A cook tells from this loose pin whether a canner still holds pressure: it must rise by 1 kPa, show 2 to 4 mm of movement, and drop by itself to let air in when the pressure has gone. It runs in a silicone plug 7.5 mm long; from the plug's top face, the bore is 3.7 mm for the first 1.5 mm, then flares to 7.5 mm at the flat underside, which is 11 mm across, and an air slot 6 mm long and 1.4 mm wide crosses the bore. The pin is pushed in from below, works in steam at 121 °C, may hang 20 mm below the plug, and is needed 100,000 times a year.

Weight decides the material. In aluminium 6061 the pin weighs 0.48 g, and even if steam acts only on the stem's 6.2 mm² it rises at 0.0047 N / 6.2 mm² = 0.76 kPa. The same pin in stainless steel would need about 2.2 kPa.

- **Stem:** 2.8 mm across, loose in the 3.7 mm bore so that it falls freely. At 10.5 mm between head and disc it gives 3 mm of travel.
- **Head:** 4.4 mm across, enough to hang on the bore's edge, while the slot's ends stay open beside it for air. Its 1 mm nose radius helps it through the silicone.
- **Disc:** 9.5 mm across and 1.2 mm thick. Raised, it covers the 7.5 mm mouth with a sealing band 1 mm wide when centred, and still 0.5 mm at the narrowest when the loose stem lies against the side of the bore.

It is turned from bar in one set-up, the stem grooved out between the two heads, then tumbled to remove burrs that would cut the silicone.

The part in CadQuery (millimetres):

```python
"""Air vent pin."""

import cadquery as cq

LID_T = 3  # thickness of the lid, which the plug passes through
PLUG_H = 2.5
PIN_HEAD_D, PIN_HEAD_H, PIN_NOSE_R = 4.4, 2, 1
BOSS_H = 2
PIN_D, PIN_DISC_D, PIN_DISC_H, PIN_LIFT = 2.8, 9.5, 1.2, 3
PIN_L = PLUG_H + LID_T + BOSS_H + PIN_LIFT

pin = (
    cq.Workplane("XY")
    .circle(PIN_HEAD_D / 2)
    .extrude(PIN_HEAD_H)
    .faces(">Z")
    .edges()
    .fillet(PIN_NOSE_R)
)
pin = pin.union(cq.Workplane("XY").circle(PIN_D / 2).extrude(-PIN_L))
pin = pin.union(
    cq.Workplane("XY", origin=(0, 0, -PIN_L))
    .circle(PIN_DISC_D / 2)
    .extrude(-PIN_DISC_H)
)

result = pin
```
